An upright cable chain arches from a robot's slide to its moving arm. We need the piece that holds the chain's fixed end on a flat steel table.

Measure from the table's top and from the plane on which the chain's inner side lies. The chain is 50 mm wide and stands outside that plane. Its last link begins 35 mm above the table and takes two M4 screws, 30 mm apart, at a height of 47.7 mm; their nuts sit inside the link. The table has two M5 threads, 24 mm apart, 22 mm inside the plane, centred on the chain.

The arch weighs half a kilogram with its lines and stands up to 0.7 m high. Sideways acceleration of 6 m/s² square to the plane bends the post with about 1.2 N m. Yearly need: 400.

A single bend does this job: an angle of 4 mm DC01 sheet, laser cut and zinc plated, as wide as the chain at 50 mm.

The 1.2 N m bends the upright leg across its thin side: 1200 / (50 x 4² / 6) = 9 N/mm². Strength would allow thinner sheet, but the chain is tall and any give at its root shows at the top.

The outer face is the chain's plane. The leg is 60 mm high, so it backs the whole of the last link, from 35 to 60 mm, and the two M4 screws go through its middle from the inside. The foot turns inward, 32 mm long, away from the chain, so the two M5 heads stay free for a key.

The model, in build123d:

```python
"""Runner chain post.

x and y are measured from the axis of the arm's middle frame, and z from the underside of the robot's foot.
The table's top lies at z = 749.8, the plane of the chain's inner side at x = 246.8 with the chain toward +x, and the chain's middle at y = 60.
"""

from dataclasses import dataclass
from functools import cache
from math import pi, tan
from build123d import *

RIGHT = (1, 0, 0)
BACK = (0, 1, 0)
FRONT = (0, -1, 0)
UP = (0, 0, 1)
CUT = Mode.SUBTRACT
PITCH = {3: 0.5, 4: 0.7, 5: 0.8, 6: 1, 8: 1.25, 10: 1.5, 12: 1.75}
CLEAR = {3: 3.4, 4: 4.5, 5: 5.5, 6: 6.6, 8: 9, 10: 11, 12: 13.5}
SINK = {3: 6.5, 4: 8, 5: 9.5, 6: 11, 8: 14, 10: 17.5, 12: 20}
CLINCH = {3: (4.2, 6.3, 1.5), 4: (5.4, 7.9, 2), 5: (6.4, 8.7, 2)}  # self-clinching nuts: hole, body, height


@dataclass(frozen=True)
class Guide:
    """A profile rail with its ball block."""
    size: int
    rail_w: float
    rail_h: float
    rail_screw: str
    rail_hole: float
    rail_grip: float
    height: float
    block_w: float
    block_l: float
    holes: tuple
    block_d: int
    thread: float  # depth in the block


@dataclass(frozen=True)
class Servo:
    """A servo motor; the planetary reducer of its size has the same flange at both ends."""
    square: float
    pilot: float
    circle: float
    shaft: float
    d: int
    shaft_l: float
    gear_l: float = 0
    gear_shaft_l: float = 0
    key: float = 0
    gear_shaft: float = 0


@dataclass(frozen=True)
class Toothing:
    """The section of a timing belt."""
    name: str
    pitch: int
    back: float
    tooth: float
    tip: float
    root: float
    cord: float  # from a pulley's tips to the pitch line
    ledge: float  # a clamp's ledges begin so far beside the belt

    @property
    def groove(self):
        """A clamp's grooves take the whole tooth."""
        return self.tooth + 0.1


@dataclass(frozen=True)
class Bearing:
    """An idler's ball bearing, with the sizes of the pin that carries it."""
    bore: int
    d: int
    ring: float  # over the inner ring
    shim: float  # DIN 988

    @property
    def seat(self):
        return self.bore + 1

    @property
    def head(self):
        return self.bore + 5


AT5 = Toothing("AT5", 5, 1.5, 1.2, 2.5, 3.6, 0.6, 3)
S8M = Toothing("S8M", 8, 2, 3, 3, 5.2, 0.7, 4)
BEARING_6002 = Bearing(15, 32, 20.5, 21)
BEARING_6904 = Bearing(20, 37, 25.5, 28)


@dataclass(frozen=True)
class Drive:
    """A reducer on a plate with its toothed pulley; an open belt is lifted over the pulley by two idlers."""
    servo: Servo
    plate: float
    teeth: int
    belt: float
    idlers: tuple = ()  # along the belt, from the pulley
    rise: float = 0
    ratio: int = 5
    rpm: int = 3000  # of the motor, at the axis's full speed
    overload: int = 3  # the driver's torque limit, in rated torques
    collar: float = 9.5  # from the plate to pulley and idlers
    toothing: Toothing = AT5
    bearing: Bearing = BEARING_6002
    deflectors: tuple = ()  # toothed wheels that lead the belt from the first idler to the pulley
    boss: float = 0  # of the plate's thickness, what the pins' bosses add to a cast wall

    @property
    def radius(self):
        return self.teeth * self.toothing.pitch / (2 * pi)

    @property
    def tip(self):
        return round(self.radius - self.toothing.cord, 1)

    @property
    def reach(self):
        """From the reducer's flange to the middle of the belt."""
        return self.plate + self.collar + RIM + self.belt / 2

    @property
    def pins(self):
        return [*((x, -self.rise) for x in self.idlers), *self.deflectors]


@dataclass(frozen=True)
class Anchor:
    """What holds an end of the drive belt on a middle frame."""
    length: int
    thick: float
    foot: float
    foot_screw: str
    plate: float
    screw: str
    row: float  # from screw to screw along the belt
    jack: int
    jack_z: float  # over the frame


@dataclass(frozen=True)
class Arm:
    """A telescopic arm with its slide. Its origin is the axis of the middle frame."""
    at: tuple  # on the beam's coordinates
    half_w: float
    faces: tuple  # from the axis to the face with the drive belt, and to that with the doubling belt
    wall: float
    z: tuple  # ends of the middle frame
    guide: Guide
    drive: Drive
    drive_z: float
    anchor: Anchor
    belt_l: int
    side: int  # toward the drive belt, in y
    hand: int  # toward the motor, in x
    stage: tuple  # section of the final stage
    stage_z: tuple
    slide_blocks: tuple
    stage_blocks: tuple
    grips: tuple  # heights at which slide and final stage hold the doubling belt
    y_blocks: tuple
    y_grip: float
    plate_y: tuple
    table_screws: tuple
    y_range: tuple
    z_range: tuple  # of the middle frame; the tool goes twice as far

    @property
    def face(self):
        return self.half_w + self.guide.height

    @property
    def front(self):
        return self.faces[0]

    @property
    def rear(self):
        return self.faces[1]

    @property
    def belt_back(self):
        return self.front + self.anchor.thick + self.drive.toothing.back

    @property
    def upright_t(self):
        return UPRIGHT_SCREW_L - self.guide.block_d

    @property
    def rail_l(self):
        return self.z[1] - self.z[0] - 5

    @property
    def stage_x(self):
        return self.face + self.stage[0] / 2


GUIDE_25 = Guide(25, 23, 22, "M6x20", 7, 13, 40, 48, 84, (35, 35), 6, 8)
GUIDE_20 = Guide(20, 20, 17.5, "M5x20", 6, 9, 30, 44, 77, (36, 32), 5, 6)
GUIDE_15 = Guide(15, 15, 15, "M4x16", 4.5, 9.7, 28, 34, 61, (26, 26), 4, 5)
SERVO_750 = Servo(80, 70, 90, 19, 6, 35, 95, 63, 6, 22)
SERVO_400 = Servo(60, 50, 70, 14, 5, 30, 68, 50, 5, 14)
SHIM = 1.5  # DIN 988
Z1_DRIVE = Drive(SERVO_750, 24, 20, 60, (-162, -68), 22, 8, 4500, 2, SHIM, S8M, BEARING_6904, ((-115, 18.5),), 9)
Z2_DRIVE = Drive(SERVO_400, 12, 32, 25, (-50, 50), 26)  # its upper idler lies clear of the clamp while the bumper is squeezed
RIM = 3  # by which a pulley is wider than its belt on each side
PRODUCT_ANCHOR = Anchor(56, 12, 5, "BM5x12", 4, "BM4x12", 20, 5, 4.5)
RUNNER_ANCHOR = Anchor(40, 16, 6, "M5x12", 5, "M4x16", 13, 6, 6.5)
STAND_H = 400
BEAM_H = 100
BEAM_FACED = 2  # milled off the underside
BEAM_TOP = STAND_H - BEAM_FACED + BEAM_H
STRIP_T = 8
SEAT_Z = BEAM_TOP + STRIP_T
CARRIAGE_Z = (SEAT_Z + GUIDE_25.height, 570)
MEMBER_Z = CARRIAGE_Z[1]
UPRIGHT_SCREW_L = 25
TABLE_T = 4
PRODUCT = Arm((460, -676), 35, (24, 40), 8, (482, 1247), GUIDE_20, Z1_DRIVE, 864, PRODUCT_ANCHOR, 760, -1, 1, (45, 70), (340, 1030), (754, 832), (899, 1000), (775, 955),
              (-62, 31), 43.5, (-115, 72), (-70, -30, 62), (-450, 190), (-364, 136))
RUNNER = Arm((471, -482), 25, (28, 28), 6, (485, 1275), GUIDE_15, Z2_DRIVE, 806, RUNNER_ANCHOR, 770, 1, -1, (30, 40), (365, 996), (775, 876), (881, 961), (812.5, 923.5),
             (-18, 102), 39.5, (-63, 155), (55, 102, 140), (-480, 160), (-348, 177))
CHAIN_JOINTS = 9
CHAIN_PITCH = 25
X_CHAIN_PITCH = 30
CHAIN_WALL = 2.5
CHAIN_GAP, X_CHAIN_GAP = (p / tan(pi / 2 / CHAIN_JOINTS) for p in (CHAIN_PITCH, X_CHAIN_PITCH))
Y_CHAIN = (58, 38)
Z1_CHAIN = (50, 28)
Z2_CHAIN = (50, 28)
Z1_CHAIN_X, Z1_CHAIN_Y, Z1_CHAIN_LINKS = 122, (-8, 43), (9, 16)
Z2_CHAIN_X, Z2_CHAIN_Y, Z2_CHAIN_LINKS = 105, 60, (10, 15)
Z_CHAIN_FOOT = {PRODUCT: 816, RUNNER: 785}
TABLE_TOP = MEMBER_Z + Y_CHAIN[1] + CHAIN_GAP


def plane(axis, at):
    """The sketch plane across an axis: (y, z) for x, (x, z) for y and (x, y) for z."""
    return {"x": Plane.YZ.offset(at), "y": Plane.XZ.offset(-at), "z": Plane.XY.offset(at)}[axis]


def outline(corners, on=Plane.XY):
    """A polygon; a third number at a corner is its radius."""
    area = sum(p[0] * q[1] - q[0] * p[1] for p, q in zip(corners, [*corners[1:], corners[0]]))
    with BuildSketch(on) as sketch:
        Polygon(*[c[:2] for c in (corners if area > 0 else corners[::-1])], align=None)
        for u, v, radius in (c for c in corners if len(c) > 2 and c[2]):
            fillet(sketch.vertices().sort_by_distance((u, v, 0))[0], radius)
    return sketch.sketch


def prism(axis, corners, a, b, mode=Mode.ADD):
    extrude(outline(corners, plane(axis, min(a, b))), abs(b - a), dir={"x": RIGHT, "y": BACK, "z": UP}[axis], mode=mode)


def bore(d, mouths, way, depth):
    """Holes that go in against the way that their mouths look."""
    with Locations(*[Plane(p, z_dir=way).location for p in mouths]):
        Cylinder(d / 2, depth, align=(Align.CENTER, Align.CENTER, Align.MAX), mode=CUT)


def bent(axis, line, t, a, b, r=None):
    """Sheet of thickness t bent along a line through its middle, inside radius r, from a to b on the axis."""
    points, r, sides = [Vector(*p) for p in line], r or t, ([], [])
    ways = [(q - p).normalized() for p, q in zip(points, points[1:])]
    for p, u, v in zip(points, [ways[0], *ways], [*ways, ways[-1]]):
        mitre, turn = Vector(-u.Y - v.Y, u.X + v.X) / (1 + u.dot(v)), u.cross(v).Z
        for side, s in zip(sides, (1, -1)):
            corner = p + mitre * (s * t / 2)
            side.append((corner.X, corner.Y, 0 if abs(turn) < 1e-6 else r if turn * s > 0 else r + t))
    prism(axis, sides[0] + sides[1][::-1], a, b)


def grid(us, vs):
    return [(u, v) for u in us for v in vs]


def pair(half, about=0):
    return about - half, about + half


def on(axis, at, spots):
    """Points of a sketch plane, in space."""
    return [{"x": (at, u, v), "y": (u, at, v), "z": (u, v, at)}[axis] for u, v in spots]


def seat(at, z, y):
    """The place whose own z and y look the given ways."""
    return Plane(at, x_dir=Vector(y).cross(Vector(z)), z_dir=z).location


def point(place, *p):
    return tuple((place * Pos(*p)).position)


def toward(place, way):
    return tuple(Vector(point(place, *way)) - place.position)


@dataclass
class Screws:
    """Like screws: their size ("B" before it for button heads), the way their heads look, where the heads bear and how much they clamp."""
    size: str
    way: tuple
    seats: list
    grip: float

    def __post_init__(self):
        self.d, self.length = map(int, self.size.lstrip("BM").split("x"))

    def below(self, depth):
        return [tuple(Vector(p) - Vector(self.way) * depth) for p in self.seats]

    def placed(self, place):
        return Screws(self.size, toward(place, self.way), [point(place, *p) for p in self.seats], self.grip)

    def holes(self, sunk=0):
        """Clearance holes, with a counterbore that deep."""
        bore(CLEAR[self.d], self.seats, self.way, self.grip)
        if sunk:
            bore(SINK[self.d], self.below(-sunk), self.way, sunk)

    def tapped(self, through=0):
        """Threads through a wall of that thickness, or blind ones with the core drilled deeper."""
        pitch = PITCH[self.d]
        depth = through or round(self.length - self.grip + 2 * pitch + 0.5)
        bore(self.d, self.below(self.grip), self.way, depth)
        if not through:
            bore(self.d - pitch, self.below(self.grip), self.way, depth + round(3 * pitch))

    def clinched(self, sheet):
        """Holes for nuts that are pressed in from behind a sheet of that thickness."""
        bore(CLINCH[self.d][0], self.below(self.grip), self.way, sheet)

    def threads(self, depth):
        return [{"male": False, "d": self.d, "pitch": PITCH[self.d], "from": a, "to": b} for a, b in zip(self.below(self.grip), self.below(self.grip + depth))]


def hanger_screws(width, grip):
    """Two screws through the last link of a chain that stands upright, with their nuts inside it."""
    return Screws("BM4x12", UP, on("z", grip, grid([CHAIN_PITCH / 2], pair(width / 2 - 10))), grip + CHAIN_WALL)


def chain_ends(pitch, links):
    """The places of the two ends on the inner band; their z looks into the loop."""
    return Pos(-links[0] * pitch, 0, 0), Pos(-links[1] * pitch, 0, pitch / tan(pi / 2 / CHAIN_JOINTS)) * Rot(180, 0, 0)


def z_chain_places(arm):
    x, ys, links = (Z1_CHAIN_X, Z1_CHAIN_Y, Z1_CHAIN_LINKS) if arm is PRODUCT else (Z2_CHAIN_X, [Z2_CHAIN_Y], Z2_CHAIN_LINKS)
    return [seat((x, y, Z_CHAIN_FOOT[arm] + links[1] * CHAIN_PITCH), RIGHT, FRONT) for y in ys]


def z_chain_screws(arm, k):
    """At the final stage (0) or at the slide (1)."""
    section, links = (Z1_CHAIN, Z1_CHAIN_LINKS) if arm is PRODUCT else (Z2_CHAIN, Z2_CHAIN_LINKS)
    return [hanger_screws(section[0], (2, TABLE_T)[k]).placed(place * chain_ends(CHAIN_PITCH, links)[k]) for place in z_chain_places(arm)]


def post_x(arm):
    return z_chain_places(arm)[0].position.X + CHAIN_GAP


def post_y(arm):
    half = (Z1_CHAIN if arm is PRODUCT else Z2_CHAIN)[0] / 2
    return z_chain_places(arm)[0].position.Y - half, z_chain_places(arm)[-1].position.Y + half


def post_screws(arm):
    y0, y1 = post_y(arm)
    return Screws("M5x12", UP, on("z", TABLE_TOP + TABLE_T, grid([post_x(arm) - 22], (y0 + 13, y1 - 13))), TABLE_T)


def chain_post(arm):
    """It holds the fixed end of the arched chain"""
    x, z = post_x(arm) - TABLE_T / 2, TABLE_TOP + TABLE_T / 2
    with BuildPart() as post:
        bent("y", [(x - 30, z), (x, z), (x, Z_CHAIN_FOOT[arm] + CHAIN_PITCH)], TABLE_T, *post_y(arm))
        post_screws(arm).holes()
        for screws in z_chain_screws(arm, 1):
            screws.holes()
    return post.part


@cache
def make_runner_chain_post():
    return chain_post(RUNNER)


result = make_runner_chain_post()
```
